In the torch's head, a finger on the thumb button comes down behind the gas valve, and the valve opens by lifting its stem. Design the link between them. Datum: the centre of a fixed pin, 1.5 mm across, carried by two posts 9.9 mm apart; x back, z up.

The stem is 2 mm thick and stands at x −3.2. A clip on it, 4 mm across, has its underside at z −2.55 when shut and must be raised 1.27 mm. That takes up to 16 N. The finger, 1.8 mm wide at its tip, presses at x 6 and travels 2.35 mm from first touch at z −2.6. The valve's head, 9.2 mm across and centred on the stem, has its top at z −4.6. An igniter stands behind, its face at x 9.5, and must not be touched at any angle. Dry air, room temperature, some tens of thousands of strokes. We make 200,000 torches a year, with one link in each.

Pushing down on one side to lift on the other makes this a rocker. Its fork reaches 3.4 mm in front of the pin and the finger presses 6 mm behind it, so 16 N at the stem costs the thumb 16 × 3.4 / 6 = 9 N. Turning 20° gives the lift.

At this volume a progressive die suits it, in 0.6 mm stainless 304. Two ears bent up from the web carry the pin in 1.6 mm holes. They set the web's upper face 2.6 mm below the pin, just under the clip. Over the ears the piece is 9.4 mm wide, to fit between the posts.

The fork's slot is 2.2 mm wide, so it passes the stem and catches the clip on both sides. The tail is 7 mm wide. At full turn the finger touches it 7.3 mm out, so where it leaves the ears, 9 N × 5.4 mm over a section modulus of 0.42 mm³ gives 116 MPa. It ends 8.3 mm from the pin and clears the igniter by 0.6 mm even if it swings up.

CAD program (CadQuery, mm):

```python
"""Gas lever."""

import cadquery as cq

GRIP_D = 30
PIN_FIT = 1.6
LEVER_T = 0.6
LEVER_W = 9.4
LEVER_DROP = 2.6
EAR_R = 1.9
EAR_ROUND = 1.5
FORK, FORK_ROOT, FORK_W, TAIL = 3.4, 0.8, 2.2, 8.3

# A web with a fork, and two ears bent up; origin on its pin
half, under = LEVER_W / 2, -LEVER_DROP - LEVER_T
web = half - 2 * LEVER_T

inside = (
    cq.Workplane("XY", origin=(0, 0, -LEVER_DROP))
    .box(2 * EAR_R, LEVER_W - 2 * LEVER_T, EAR_R + LEVER_DROP, centered=(True, True, False))
    .edges("|X and <Z")
    .fillet(LEVER_T)
)
ears = (
    cq.Workplane("XY", origin=(0, 0, under))
    .box(2 * EAR_R, LEVER_W, EAR_R - under, centered=(True, True, False))
    .edges("|X and <Z")
    .fillet(2 * LEVER_T)
    .cut(inside)
    .edges("|Y and >Z")
    .fillet(EAR_ROUND)
)

plate = (
    cq.Workplane("XY", origin=(0, 0, under))
    .center((TAIL - FORK) / 2, 0)
    .rect(TAIL + FORK, 2 * web)
    .extrude(LEVER_T)
    .edges("|Z")
    .fillet(0.5)
)
fork = (
    cq.Workplane("XY", origin=(0, 0, under))
    .center(-(FORK + FORK_ROOT) / 2, 0)
    .rect(FORK - FORK_ROOT, FORK_W)
    .extrude(LEVER_T)
    .edges("|Z and >X")
    .fillet(0.8)
)
pin = cq.Workplane("XZ").circle(PIN_FIT / 2).extrude(GRIP_D / 2, both=True)

result = ears.union(plate).cut(fork).cut(pin)
```
